A thin steel rail that carries a rack switch needs an end piece to fix it to the rack's front post, on the left and on the right side of the rack. From the rail's front end (x rearward), the middle of the rack unit (y up) and the rail's outer face (z outward), four 5.5 mm rivets with flush 90° heads, 7.7 mm across, sit at x 7.75 and 33.25, y ±12.5. The rail's top edge folds outward above them, its underside at y 21 with a 1 mm corner radius. The post's front face is at x −31.5, its inner edge at z 1.65, and it is up to 25 mm deep; its holes, for screws up to M6, are at z 9.2, y 0 and ±15.875. Nothing may exceed 43.66 mm in height, and the switch's side is at z −3.35, or at −2.3 when it leans on the rail's pads. The piece takes 75 N down and 250 N sideways. Yearly need: 40,000.

Rail and post edge fix the shape: the piece must lie outside the rail, yet pass inside the post. A 2 mm plate of S355MC, the cold-forming grade, which takes the tight bends, does both with a 2 mm step at 30°. Its neck runs from z −2 to 0, 1.65 mm clear of the post and 1.35 mm clear of the switch, or 0.3 mm when the switch leans on the pads.

The tail is 39.5 mm high, to stay below the corner radius of the rail's folded top. The neck widens to 43.6 mm, since a flat plate's sideways strength grows with its height: 43.6 × 2²/6 = 29 mm³. The ear turns outward on a 1.6 mm inside radius, which just misses the post's edge.

Three slots, 9.2 × 7 mm, pass M6 and take up bending scatter across the ear. Two countersunk 4 mm holes lie between them. Everything is symmetrical about y 0, so one progressive die serves both sides. Zinc plating follows tumbling.

CAD program (CadQuery, mm):

```python
"""Front bracket."""

from math import cos, radians, sin
import cadquery as cq

HEIGHT = 43.6
RACK_PITCH = 15.875
EAR_TIP, EAR_HOLE_Z, EAR_CORNER = 16, 9.2, 2
EAR_SLOT = (9.2, 7)  # passes M5, M6 and 10-32 rack screws
EAR_HOLE, EAR_SINK = 4, 6
PLATE_T, PLATE_BEND, FLARE_BLEND = 2, 1.6, 3
STEP, STEP_ANGLE = PLATE_T, 30  # brings the neck flush with the rail's outer face, clear of the post
TAIL_END, TAIL_WIDTH, TAIL_CORNER = 49.5, 39.5, 4.5
FRONT_STEP_X, FRONT_FLARE, FRONT_EAR_X = -0.5, (-12.5, -17), -33.5
EYELET_D = 5.5
EYELET_HEAD = 7.7
EYELET_X, EYELET_GRID, EYELET_PLAY = 20.5, (25.5, 25), 0.2
EYELET_HOLE = EYELET_D + EYELET_PLAY
EYELETS = [(EYELET_X + i * EYELET_GRID[0] / 2, j * EYELET_GRID[1] / 2) for i in (-1, 1) for j in (-1, 1)]
STEP_ARCS = 2 * PLATE_BEND + PLATE_T
STEP_RUN = (STEP - STEP_ARCS * (1 - cos(radians(STEP_ANGLE)))) / sin(radians(STEP_ANGLE))
STEP_LENGTH = STEP_ARCS * sin(radians(STEP_ANGLE)) + STEP_RUN * cos(radians(STEP_ANGLE))
EAR_BEND = PLATE_BEND + PLATE_T


def bracket_folds(start, step_x, ear_x):
    """From a plate's free end: the tail, the step inward, the neck, and the ear turned outward."""
    step = [(-STEP_ANGLE, PLATE_BEND), STEP_RUN, (STEP_ANGLE, PLATE_BEND)]
    neck = abs(ear_x - step_x) - STEP_LENGTH - EAR_BEND
    return [abs(step_x - start), *step, neck, (90, PLATE_BEND), EAR_TIP + STEP - EAR_BEND]


def section(sheet, folds, thickness):
    """The section of a folded sheet, drawn out along one face and back along the other."""
    heading = 0
    back = [(-fold[0], fold[1]) if isinstance(fold, tuple) else fold for fold in reversed(folds)]
    for face in (folds, back):
        for fold in face:
            if isinstance(fold, tuple):
                angle, radius = fold
                if angle > 0:  # the outside of the bend
                    radius += thickness
                chord = 2 * radius * sin(radians(abs(angle) / 2))
                way = radians(heading + angle / 2)
                sheet = sheet.tangentArcPoint((chord * cos(way), chord * sin(way)))
                heading += angle
            else:
                sheet = sheet.polarLine(fold, heading)
        sheet = sheet.polarLine(thickness, heading + 90)
        heading += 180
    return sheet.close()


def ear_face(x, way):
    """An ear's free face, centred on its middle hole; its x runs across the ear, its y along the post."""
    return cq.Workplane(cq.Plane(origin=(x, 0, EAR_HOLE_Z), xDir=(0, 0, -way), normal=(way, 0, 0)))


ear = ear_face(FRONT_EAR_X, -1)
side = cq.Workplane(cq.Plane(origin=(TAIL_END, 0, 0), xDir=(-1, 0, 0), normal=(0, 1, 0)))
bracket = section(side, bracket_folds(TAIL_END, FRONT_STEP_X, FRONT_EAR_X), PLATE_T).extrude(HEIGHT / 2, both=True)

# Narrow tail, full-height neck
edge = [
    (TAIL_END, TAIL_WIDTH / 2),
    (FRONT_FLARE[0], TAIL_WIDTH / 2),
    (FRONT_FLARE[1], HEIGHT / 2),
    (FRONT_EAR_X, HEIGHT / 2),
]
outline = (
    cq.Workplane("XY")
    .polyline(edge + [(x, -y) for x, y in reversed(edge)])
    .close()
    .extrude(EAR_TIP, both=True)
    .edges("|Z")
    .edges(">>X[1] or >>X[2]")
    .fillet(FLARE_BLEND)
    .edges("|Z and >X")
    .fillet(TAIL_CORNER)
)
bracket = (
    bracket.intersect(outline)
    .copyWorkplane(cq.Workplane("XY", origin=(0, 0, PLATE_T)))
    .pushPoints(EYELETS)
    .cskHole(EYELET_HOLE, EYELET_HEAD, 90)
)

# Ear
bracket = (
    bracket.edges("|X")
    .edges(">Z")
    .fillet(EAR_CORNER)
    .copyWorkplane(ear)
    .rarray(1, RACK_PITCH, 1, 3)
    .slot2D(*EAR_SLOT)
    .cutBlind(-PLATE_T)
    .copyWorkplane(ear)
    .rarray(1, RACK_PITCH, 1, 2)
    .cskHole(EAR_HOLE, EAR_SINK, 90)
)

result = bracket
```
